When a 125 A main breaker is overloaded, this blade bends and turns a latch. Datum: x = 0 on the face of the steel strip that carries the blade, y = 0 on the axis of the setting screw behind that strip, z = 0 in the pole's middle.

- The strip carries the current and gets hot. It is 14 wide and flat from y = -3.7 to 11.7, and the blade is fixed to it.
- A second leg of the strip faces it at x = -3.3, up to y = 6.5.
- The latch's peg, 1.8 diameter, is centred on x = -2.3, y = 24.2. It occupies z = 1.2 to 2.8, and the latch's lever starts at z = 2.8.
- On the blade's other side is the moving contact, at z = -1.5 to 1.5. When open, its back runs from x = -3.2, y = 18.4 through x = -5.5, y = 24.5 to x = -6.7, y = 31.5.
- The peg must be pushed toward +x and upward, at about 45° to x. The latch frees after 1.2 mm. Allow 2 mm with play.
- Pushing force: 2.4 N.
- 6,000 a year.

The full 125 A would put 13 A/mm² through a blade of this size, so the blade only takes heat from the strip. Its foot, 3.5 mm long and 12 wide, is brazed flat to the strip. The layer that expands more faces away from the strip, so the blade curls toward +x.

It is blanked from 0.8 mm bimetal and folded. Above the foot it leans 4° off the strip. At the strip's top the gap is then 0.8 mm, while a 2 mm bend at the peg takes up only about 0.5 there.

The last 6.8 mm is bent to 28°. It meets the peg about 17° off its path, where a straight blade would be 41° off and would rub along it. As the blade curls and the peg swings, this grows to about 30° when the latch frees. At room temperature the tip clears the open contact by 0.4 mm.

The blade stays 12 wide for stiffness: 2.4 N bends it back only about 0.15 mm. Near the tip it narrows to 4. That overlaps the peg by 0.8 mm and clears the latch's lever by 0.8. The trip time has to be proved on samples.

The model, in build123d:

```python
"""Bimetal 125A. The brief's datum lies at x = 20.7, y = 10.3, z = 0 here."""

import math
from typing import NamedTuple
from build123d import *

CASE_L = 80
SHOULDER = 44
COIL_X, COIL_Y, COIL_BORE = -8.4, 34.5, 7.7
BIMETAL_X, BIMETAL_FOOT, BIMETAL_ROOT, BIMETAL_T = 20.7, 7, 10.5, 0.8
BIMETAL_L, BIMETAL_LEAN, BIMETAL_TIP_L, BIMETAL_TIP_LEAN, BIMETAL_TIP_W, BIMETAL_TAPER = 19.8, 4, 6.8, 28, 4, (31, 33)


class Braid(NamedTuple):
    """A rope of bare, fine-stranded copper bunches, as it lies with the contacts open; a pole with two has the second as a mirror image."""
    bunches: int
    mm2: float
    free: float
    loop: tuple
    contact_weld: tuple  # X and Y, about the shaft of the lever that carries the moving contact
    fixed_weld: tuple  # Y and Z
    contact_out: tuple  # the way out of a weld: an angle in the pole's plane, and one out of it
    fixed_out: tuple
    mirrors: tuple = (1,)


MAIN_BOW = ((12.3, 22.4, -8.2),)
MAIN_BRAID = Braid(bunches=7, mm2=1.5, free=20.5, loop=MAIN_BOW, contact_weld=(-0.3, -10.5), fixed_weld=(11.5, -7.5), contact_out=(-75, -40), fixed_out=(105, -15), mirrors=(1, -1))


class Rating(NamedTuple):
    """Coil, bimetal and braid for one rated current."""
    amps: int
    wire: float
    turns: float
    pitch: float
    lead_hole: float
    bimetal_w: float
    braid: Braid

    @property
    def radius(self):
        return (COIL_BORE + self.wire) / 2

    @property
    def slope(self):
        return self.pitch / (2 * math.pi * self.radius)

    def lead_x(self, end, y):
        """Where the coil's rear (-1) or front (1) lead passes the height y."""
        return COIL_X + end * (self.turns * self.pitch / 2 + (COIL_Y - y) * self.slope)


C125 = Rating(125, wire=5, turns=1.5, pitch=5.2, lead_hole=5.4, bimetal_w=12, braid=MAIN_BRAID)


def polar(radius, angle, centre=(0, 0)):
    return (centre[0] + radius * math.cos(math.radians(angle)), centre[1] + radius * math.sin(math.radians(angle)))


def outline(*points):
    with BuildSketch() as sketch:
        Polygon(*points, align=None)
    return sketch.sketch


class Fold(NamedTuple):
    """A strip folded along its middle line, with one inside radius."""
    plane: Plane
    path: list
    thickness: float
    radius: float

    def section(self):
        points = [Vector(*point) for point in self.path]
        ways = [(b - a).normalized() for a, b in zip(points, points[1:])]
        edges, corners = {1: [], -1: []}, []
        for k, point in enumerate(points):
            a, b = ways[max(k - 1, 0)], ways[min(k, len(ways) - 1)]
            for side, edge in edges.items():
                edge.append(point + Vector(-a.Y - b.Y, a.X + b.X) * side * self.thickness / 2 / (1 + a.dot(b)))
                if 0 < k < len(ways):
                    corners.append((edge[-1], self.radius + self.thickness * (a.cross(b).Z * side < 0)))
        with BuildSketch() as sketch:
            Polygon(*edges[-1], *reversed(edges[1]), align=None)
            for corner, size in corners:
                fillet(sketch.vertices().sort_by_distance(corner)[0], size)
        return self.plane * sketch.sketch


def bimetal_fold():
    root = (BIMETAL_X - BIMETAL_T / 2, BIMETAL_ROOT)
    knee = polar(BIMETAL_L, 90 + BIMETAL_LEAN, root)
    return Fold(Plane.XY, [(root[0], BIMETAL_FOOT), root, knee, polar(BIMETAL_TIP_L, 90 + BIMETAL_TIP_LEAN, knee)], BIMETAL_T, BIMETAL_T)


def bimetal_plan(rating, *lengths):
    """The blade seen flat on, from a place below its foot, those of both ends of its taper and one beyond its tip."""
    edge = list(zip(lengths, (rating.bimetal_w / 2, rating.bimetal_w / 2, BIMETAL_TIP_W / 2, BIMETAL_TIP_W / 2)))
    return outline(*[(x, -y) for x, y in edge], *reversed(edge))


rating = C125

with BuildPart() as blade:
    extrude(bimetal_fold().section(), amount=rating.bimetal_w, both=True)
    extrude(Plane.YZ * bimetal_plan(rating, 0, *BIMETAL_TAPER, SHOULDER), amount=CASE_L, mode=Mode.INTERSECT)

result = blade.part
```
